Please design the bridge over a drone's flight camera. It ties two upright side walls together, carries a 160 g action camera on top, and shelters a satellite receiver that must see the sky through it.

Origin: middle of the craft, on the floor; +x left, nose toward -y, z up, mm.

- Side walls: inner faces at x = ±12.5. M2 screws come through them at (y, z) = (-83.5, 52.3) and (-55.5, 43.6).
- Action camera: two fingers, 3 wide, centred on x = ±3.1. They turn on an M5 thumb screw along x at y = -51, z = 54. The screw enters from the right, and its nut (8 across, 4.7 high) must stay put.
- Satellite module: 12 x 12 x 4, 2 g, taped underneath near y = -72.
- Main plate below: top at z = 36.5.

At full thrust the action camera loads the hinge with 6 N. Outdoor use, 0 to 40 °C. 2,000 a year.

Metal would blind the satellite receiver, and plain plastic fingers would flex under the camera. Glass-filled nylon passes radio and is stiff, and injection moulding gives fingers, lugs and nut pocket in one shot.

The roof is 2 mm thick measured upright, 1.9 mm square to its slope, and slopes down toward the tail, with skirts to 5.2 mm below its top. Lugs behind the skirts give the side screws 6 mm of depth. Their 1.6 mm holes let thread-forming M2 screws cut their own thread, with no inserts.

Three fingers leave two gaps of 3.2 mm for the camera's 3 mm ones. Two are 3 mm wide. The left one is 4.5 mm with a 2 mm boss, so the nut sinks in fully and still bears on 1.8 mm of plastic. The pocket keeps it from turning but is open to the left, so the nut is glued in and stays when the screw is out. The hinge bore is 5.2 mm at its right end and widens to 5.5 mm at the nut, which lets its core pull out. All side holes lie along x, so two slides form them.

The part in build123d (millimetres):

```python
"""Hood."""

import math
from build123d import *

SIDES = (1, -1)
DRAFT = math.tan(math.radians(1))
PILOT = 1.6  # for a thread-forming M2
PLATE_Z = 33
PLATE_T = 3.5
PLATE_TOP = PLATE_Z + PLATE_T
CAGE_IN = 12.5
HOOD_SCREWS = [(-83.5, 52.3), (-55.5, 43.6)]
HOOD, HOOD_T, HOOD_SKIRT = [(-88, 54.3), (-79, 55.3), (-40, 40.8)], 2, 5.2
HINGE, PRONG_R, PRONG_T, PRONG_GAP, NUT_PRONG_T = (-51, 54), 7.6, 3, 3.2, 4.5  # action camera fingers, M5
HINGE_D, HINGE_NUT, NUT_BOSS, LUG_L = 5.2, (8, 4.7), (6.6, 2), 6


def rounded(corners):
    """A face from corners (x, y, radius)."""
    points = [Vector(c[0], c[1]) for c in corners]
    runs = []
    for k, (here, corner) in enumerate(zip(points, corners)):
        back, on = (points[k - 1] - here).normalized(), (points[(k + 1) % len(points)] - here).normalized()
        radius, half = corner[2] if len(corner) > 2 else 0, math.radians(back.get_angle(on)) / 2
        reach = radius / math.tan(half)
        runs.append((here + back * reach, here + (back + on).normalized() * (radius / math.sin(half) - radius), here + on * reach) if radius else (here,))
    edges = []
    for run, following in zip(runs, runs[1:] + runs[:1]):
        if len(run) == 3:
            edges.append(Edge.make_three_point_arc(*run))
        edges.append(Edge.make_line(run[-1], following[0]))
    face = Face(Wire(edges))
    return face if face.normal_at().Z > 0 else -face


def inset(corners, by):
    """The same corners, moved inward."""
    points = [Vector(c[0], c[1]) for c in corners]
    way = math.copysign(1, sum(a.cross(b).Z for a, b in zip(points, points[1:] + points[:1])))
    moved = []
    for k, (here, corner) in enumerate(zip(points, corners)):
        a, b = (here - points[k - 1]).normalized(), (points[(k + 1) % len(points)] - here).normalized()
        spot = here + Vector(-a.Y - b.Y, a.X + b.X) * (way * by / (1 + a.dot(b)))
        radius = corner[2] if len(corner) > 2 else 0
        moved.append((spot.X, spot.Y, radius and radius - by * way * math.copysign(1, a.cross(b).Z)))
    return moved


def drafted(corners, z0, z1, slope=DRAFT):
    """A prism that has these corners at z0 and narrows toward z1."""
    with BuildPart() as prism:
        loft([Pos(0, 0, z0) * rounded(corners), Pos(0, 0, z1) * rounded(inset(corners, abs(z1 - z0) * slope))], ruled=True)
    return prism.part


def oblong(x0, x1, y0, y1, radius=0):
    return [(x0, y0, radius), (x1, y0, radius), (x1, y1, radius), (x0, y1, radius)]


def turned(profile):
    """A solid of revolution about z from corners (r, z, radius)."""
    with BuildPart() as body:
        revolve(Plane.XZ * rounded(profile), Axis.Z)
    return body.part


def cone(spot, z0, r0, z1, r1):
    return Pos(*spot) * turned([(0, z0), (r0, z0), (r1, z1), (0, z1)])


HOOD_SLOPE = (HOOD[1][1] - HOOD[2][1]) / (HOOD[2][0] - HOOD[1][0])
PRONGS = [(-PRONG_T / 2 - PRONG_GAP - PRONG_T, -PRONG_T / 2 - PRONG_GAP), (-PRONG_T / 2, PRONG_T / 2), (PRONG_T / 2 + PRONG_GAP, PRONG_T / 2 + PRONG_GAP + NUT_PRONG_T)]
NUT_SEAT = PRONGS[2][1] + NUT_BOSS[1] - HINGE_NUT[1]


def hood_band(top, bottom, more=0.0):
    """The side view of the hood between two depths under its top."""
    (y0, z0), (y1, z1), (y2, z2) = HOOD
    line = lambda depth: [(y0 - more - depth * 0.04, z0 - depth, 0), (y1, z1 - depth, 5), (y2 + more + depth * 0.04, z2 - depth - more * HOOD_SLOPE, 0)]
    return line(top) + line(bottom)[::-1]


def hood_pins(side):
    """What a side core forms: the pilot holes of two screws, and on the left the hinge bore and the nut's pocket."""
    with BuildPart() as pins:
        with Locations(*((side * CAGE_IN, y, z) for y, z in HOOD_SCREWS)):
            Cylinder(PILOT / 2, 2 * LUG_L, rotation=(0, 90, 0))
        if side > 0:
            with BuildSketch(Plane.YZ.offset(PRONGS[0][0] - 0.5)):
                with Locations(HINGE):
                    Circle(HINGE_D / 2)
            extrude(amount=2 * CAGE_IN, taper=-0.6)
            with BuildSketch(Plane.YZ.offset(NUT_SEAT)):
                with Locations(HINGE):
                    RegularPolygon(HINGE_NUT[0] / 2 + 0.03, 6, major_radius=False)
            extrude(amount=CAGE_IN)
    return pins.part


y, z = HINGE
on_top = lambda at: HOOD[1][1] - (at - HOOD[1][0]) * HOOD_SLOPE - 1
with BuildPart() as prongs:
    with BuildSketch(Plane.YZ):
        with BuildLine():
            crown = CenterArc(HINGE, PRONG_R, 12, 165)
            Polyline(crown @ 1, (y - PRONG_R - 0.4, on_top(y - PRONG_R - 0.4)), (y + PRONG_R + 2.4, on_top(y + PRONG_R + 2.4)), crown @ 0)
        make_face()
    extrude(amount=CAGE_IN, both=True)
    with BuildSketch(Plane.XZ):
        for x0, x1 in PRONGS:
            add(rounded([(x0 - 0.1, z - 16), (x1 + 0.1, z - 16), (x1 - 0.12, z + 8), (x0 + 0.12, z + 8)]))
    extrude(amount=80, mode=Mode.INTERSECT)
with BuildPart() as under:
    extrude(Plane.YZ * rounded(hood_band(HOOD_T, HOOD_SKIRT + 1, 1)), CAGE_IN, both=True)
    add(drafted(oblong(HOOD_T - CAGE_IN - 0.3, CAGE_IN - HOOD_T + 0.3, -95, -30), 30, 60, DRAFT * 0.6), mode=Mode.INTERSECT)
    for at, height in HOOD_SCREWS:
        for side in SIDES:
            lug = oblong(*sorted((side * (CAGE_IN - LUG_L), side * (CAGE_IN + 2))), at - 2.5, at + 2.5)
            add(drafted(lug, height + 4, height - 6), mode=Mode.SUBTRACT)
with BuildPart() as hood:
    extrude(Plane.YZ * rounded(hood_band(0, HOOD_SKIRT)), CAGE_IN, both=True)
    add(prongs.part)
    add(Pos(PRONGS[2][1], y, z) * Rot(0, 90, 0) * cone((0, 0), -1, NUT_BOSS[0], NUT_BOSS[1], NUT_BOSS[0] - 0.6))
    add(under.part, mode=Mode.SUBTRACT)
    split(bisect_by=Plane.XY.offset(PLATE_TOP + 0.3))
    for side in SIDES:
        add(hood_pins(side), mode=Mode.SUBTRACT)

result = hood.part
```
